A robot cleaner's dust bin empties through a hinged hatch in its floor. Fine dust must not leak out there, and false air must not leak in under 2 kPa of suction.

The opening measures 153.6 × 55.9 mm, with 2 mm corners, in a flat floor. Shut, the hatch's flat plate lies 2.1 mm below that floor. From the opening's centre the plate reaches 81.2 mm to each side and 32.4 mm to front and rear. Two finger catches hold it, so the seal mustn't need a hard squeeze. It is opened after most runs, and whatever seals it has to stay on the hatch and not trap dirt at the opening's edge.

We need 100,000 a year.

Light catches and a 2.1 mm gap call for something soft. I take a ring of foam 3 mm thick: shut, it is squeezed by 0.9 mm, or 30%, which takes up the hatch's unevenness without loading the catches much.

The ring's inside is 154.4 × 56.7 mm, so it stands 0.4 mm back from the opening on every side. Falling dust passes it and doesn't lodge on a foam edge. The section is 3.5 mm wide. That brings the outside to 161.4 × 63.7 mm, which still lies on the plate, with about 0.5 mm to spare at its edges.

Corners are 2 mm inside and 5.5 mm outside, so the width stays the same all round and no spot is softer than the rest. It is cut flat from sheet on a steel-rule die in one stroke, with no joint that could leak, and glued to the hatch.

The model, in CadQuery:

```python
"""Hatch gasket."""

import cadquery as cq

BIN_SEAM_Y = 54
GASKET = (3, 3.5)
BIN_Y = BIN_SEAM_Y + 0.4
DUST_X = 78
DUST_Y = 116
HATCH_Y = (BIN_Y + 4.5, DUST_Y - 1)


def gasket(width, height, section=GASKET):
    thick, wide = section
    opening = cq.Workplane("XY").rect(width, height).extrude(thick).edges("|Z").fillet(2)
    return (
        cq.Workplane("XY")
        .rect(width + 2 * wide, height + 2 * wide)
        .extrude(thick)
        .edges("|Z")
        .fillet(2 + wide)
        .cut(opening)
    )


HATCH_OPENING = 2 * DUST_X - 1.6, HATCH_Y[1] - HATCH_Y[0] + 0.6

result = gasket(*HATCH_OPENING)
```
